- Yearly need: 3,000.
- The arm carries one rotor of a drone and leads its cables to the cabin.
- Datum: the arm's inner end, 0 mm.
- Inner clamp: round bore, 40.1 mm, from 0 to 85. A level M5 bolt crosses it at 49.
- Outer clamp: the same bore, from 537 to 578. A level M4 screw enters from one side at 551 and sets the rotor upright.
- The rotor's axis is upright at 558. It lifts with up to 180 N and twists about that axis with 7.6 N m.
- Two supply leads and a bus cable run inside. Rubber plugs with O-rings, made to suit the bore, are pushed into both ends.
- Rain, mud and hosing down. Carbon fibre is not available.

The load is greatest where the arm leaves the inner clamp: 180 N x 473 mm = 85 N m. A drawn 6061-T6 tube, 40 mm across with a 1.5 mm wall, has a section modulus of 1,683 mm³. That gives 51 MPa, and the rotor rises less than 3 mm.

A round tube suits bored clamps and can be turned until the rotor stands upright. It is 578 mm long, so it fills both clamps, and its 37 mm bore leaves room for the cables.

Both fixings are level, on the neutral axis for lift, so their holes weaken the tube least. The 5.2 mm hole at 49 goes through both walls for the bolt. The 4.1 mm hole at 551 goes through one wall only.

Inside, each end has a 0.7 mm chamfer, 2 mm long, so that the O-rings slide in without being cut. The tube is sawn, drilled in a jig and anodised.

The part in build123d (millimetres):

```python
"""Front arm."""

import math
from collections import namedtuple
from build123d import *

RIGHT, LEFT = (1, 0, 0), (-1, 0, 0)
FORE, AFT = (0, 1, 0), (0, -1, 0)
CUT = Mode.SUBTRACT
DRAFT = 1
Drilling = namedtuple("Drilling", "at along d depth tapped", defaults=[False])
FRONT_REACH = 558
TUBE_D, TUBE_WALL = 40, 1.5
TUBE_BORE = TUBE_D - 2 * TUBE_WALL
TUBE_LEAD_IN = (0.7, 2)
CROSS_BOLT_X = 49
CROSS_BOLT_HOLE = 5.2
LOCATOR_X, LOCATOR_HOLE = -7, 4.1  # a level screw sets each rotor upright and keeps it on its arm
MOUNT_X = (-21, 20)


def lean(height, draft=DRAFT):
    return abs(height) * math.tan(math.radians(draft))


def rod(at, along, d, length, draft):
    """A cylinder from a point along a direction; with draft it narrows as it goes."""
    plane = Plane(Vector(at), z_dir=Vector(along))
    return Solid.make_cone(d / 2, d / 2 - lean(length, draft), length, plane) if draft else Solid.make_cylinder(d / 2, length, plane)


def lead_in(at, along, bore, width, depth):
    """A chamfer at the mouth of a bore."""
    add(Solid.make_cone(bore / 2 + width, bore / 2 - width, 2 * depth, Plane(Vector(at), z_dir=Vector(along))), mode=CUT)


def drilled(holes):
    add([rod(*hole[:4], 0) for hole in holes], mode=CUT)


def tube_holes(reach):
    return [Drilling((CROSS_BOLT_X, TUBE_D / 2, 0), AFT, CROSS_BOLT_HOLE, TUBE_D), Drilling((reach + LOCATOR_X, -TUBE_D / 2, 0), FORE, LOCATOR_HOLE, 2 * TUBE_WALL)]


reach = FRONT_REACH

with BuildPart() as tube:
    with BuildSketch(Plane.YZ):
        Circle(TUBE_D / 2)
        Circle(TUBE_BORE / 2, mode=CUT)
    extrude(amount=reach + MOUNT_X[1])
    for x, along in ((0, RIGHT), (reach + MOUNT_X[1], LEFT)):
        lead_in((x, 0, 0), along, TUBE_BORE, *TUBE_LEAD_IN)
    drilled(tube_holes(reach))

result = tube.part
```
